- Magnet coil on one pole of a four-pole alternator rotor. It gives 9,600 ampere-turns at 60 A direct current.
- Datum: the shaft's axis. The pole is 170 mm wide and 600 mm long. Its foot is at 125 mm radius, and its shoe overhangs from 205 mm, 60 mm on each side.
- A 5 mm copper plate lies on each end of the core.
- The next poles stand at 90°. In the vee between two coils, M16 bolts run in toward the axis, and wedges press on the coils' flat sides.
- Support bars stand out 60 mm from each end of the pole, at 205 mm radius.
- 1,800 rpm, overspeed 2,250 rpm; cooled by the rotor's fan.
- The shop has its own winding department.
- 240 coils a year.

9,600 ampere-turns at 60 A are 160 turns. I wind copper strip of 5 × 2.5 mm straight onto the pole, because a finished coil couldn't pass over the shoe. The strip carries 4.8 A/mm², and its turns lie flat on each other and fill 69% of the section. Resin then binds the turns.

- **75 mm high, 40 mm thick.** It starts 5 mm above the pole's foot, which leaves room for insulation, and ends under the shoe. Shoe and support bars take its outward pull.
- **Ends 20 mm clear of the core.** The strip turns the corners at a 20 mm radius, and the copper end plate has its room.
- **15 mm step at the foot.** The outer layers are wound shorter there. With square corners two neighbouring coils would come within 7 mm of each other, and the 16 mm bolt couldn't pass. The step opens 28 mm.

CAD program (OpenSCAD, mm):

```openscad
// Field coil. z = 0 is its side toward the pole's foot, 130 mm from the shaft's axis;
// z points outward along the pole, and x lies along the shaft.

$fn = 96;

CORE_L = 600;
POLE_W = 170;
POLE_ROOT = 125;
SHOE_R = 205;
COIL_T = 40;
COIL_STEP = 15;

length = CORE_L;
w = POLE_W;
build = COIL_T;
height = SHOE_R - POLE_ROOT - 5;
r = 20;
step = COIL_STEP;
eps = 0.01;

// Hull of all the children, placed at each corner centre of the winding.
module around_corners() {
    hull()
        for (x = [-1, 1], y = [-1, 1])
            translate([x * length / 2, y * (w / 2 - r), 0])
                children();
}

module coil() {
    difference() {
        // Outside of the winding, chamfered around the bottom
        around_corners() {
            cylinder(r1 = r + build - step, r2 = r + build, h = step);
            translate([0, 0, step])
                cylinder(r = r + build, h = height - step);
        }
        // Opening for the pole core
        translate([0, 0, -eps])
            around_corners()
                cylinder(r = r, h = height + 2 * eps);
    }
}

coil();
```
